A thin sheet-metal shelf, 535 mm wide, needs support along its middle. It is a tray of 1.2 mm stainless sheet, with its edges folded down, in a cage that is washed daily.

The stiffener to be designed:
- runs lengthwise under the shelf's centreline and is fixed to the flat underside and to both end folds;
- fits between the end folds, whose inner faces are 836.6 mm apart, with inside bends of 1.2 mm radius;
- stays within the folds' depth, 23.8 mm below the underside, so that goods on the level below keep their headroom;
- takes five eighths of the shelf's 600 N, so 375 N spread along it, and bends no more than 2 mm;
- lets wash water out when the shelf is stood on end;
- adds under 1 kg.

Quantity: 1,800 a year.

A folded hat section suits this: two flanges to weld to the shelf, two webs for depth, and a bottom strip far from the sheet. It is 304 at 1.2 mm, like the shelf, so the stitch welds join equal thicknesses.

I use the whole 23.8 mm of depth. The hat is 30 mm wide with 12 mm flanges. Without counting any help from the shelf, the stress is 375 N × 836 mm / 8 / 860 mm³ = 46 MPa, and it bends about 1.4 mm. Its mass is about 0.8 kg.

The length is 835.8 mm, which leaves 0.4 mm at each end: it drops in easily, and the gap is small enough to weld. The top 4 mm is notched away over the last 4 mm, so the rib clears the shelf's inside bends and sits flat. The notches also let water out when the shelf stands on end.

It is laser cut as a strip and folded on the brake, flanges first.

The part in OpenSCAD (millimetres):

```openscad
// Shelf rib. A hat section with its flanges under z = 0, welded to the shelf's underside and to its end folds.

$fn = 96;
eps = 0.01;

BASE_L = 900;
RAIL_W = 40;
LEG_Y = (BASE_L - RAIL_W) / 2;
SHEET_T = 1.2;  // shelf and rib
BEARER_W = 15;
HOOK_T = 2;
HOOK_GAP = BEARER_W + 2;
SHELF_H = 25;
SHELF_L = 2 * LEG_Y - HOOK_GAP - 2 * HOOK_T;
RIB_W = 30;
RIB_H = SHELF_H - SHEET_T;
RIB_FLANGE = 12;
RIB_NOTCH = 4;
RIB_PLAY = 0.4;
RIB_L = SHELF_L - 2 * (SHEET_T + RIB_PLAY);

tip = RIB_W / 2 + RIB_FLANGE;
outer = RIB_W / 2;
inner = RIB_W / 2 - SHEET_T;

function arc(c, r, from, to) =
    let (n = $fn / 4)
    [for (i = [0 : n]) let (a = from + (to - from) * i / n) c + r * [cos(a), sin(a)]];

// inner radii of one thickness, outer radii of two
module half_profile() {
    floor_bend = [inner - SHEET_T, 2 * SHEET_T - RIB_H];
    flange_bend = [outer + SHEET_T, -2 * SHEET_T];

    polygon(concat(
        [[0, SHEET_T - RIB_H]],
        arc(floor_bend, SHEET_T, -90, 0),
        arc(flange_bend, 2 * SHEET_T, 180, 90),
        [[tip, 0], [tip, -SHEET_T]],
        arc(flange_bend, SHEET_T, 90, 180),
        arc(floor_bend, 2 * SHEET_T, 0, -90),
        [[0, -RIB_H]]
    ));
}

module rib() {
    rotate([90, 0, 0])
        linear_extrude(RIB_L, center = true)
            union() {
                half_profile();
                mirror([1, 0]) half_profile();
            }
}

// the flanges stop short of the shelf's bends
module notches() {
    for (y = [-RIB_L / 2, RIB_L / 2])
        translate([0, y, 0])
            cube([2 * (tip + eps), 2 * RIB_NOTCH, 2 * RIB_NOTCH], center = true);
}

difference() {
    rib();
    notches();
}
```
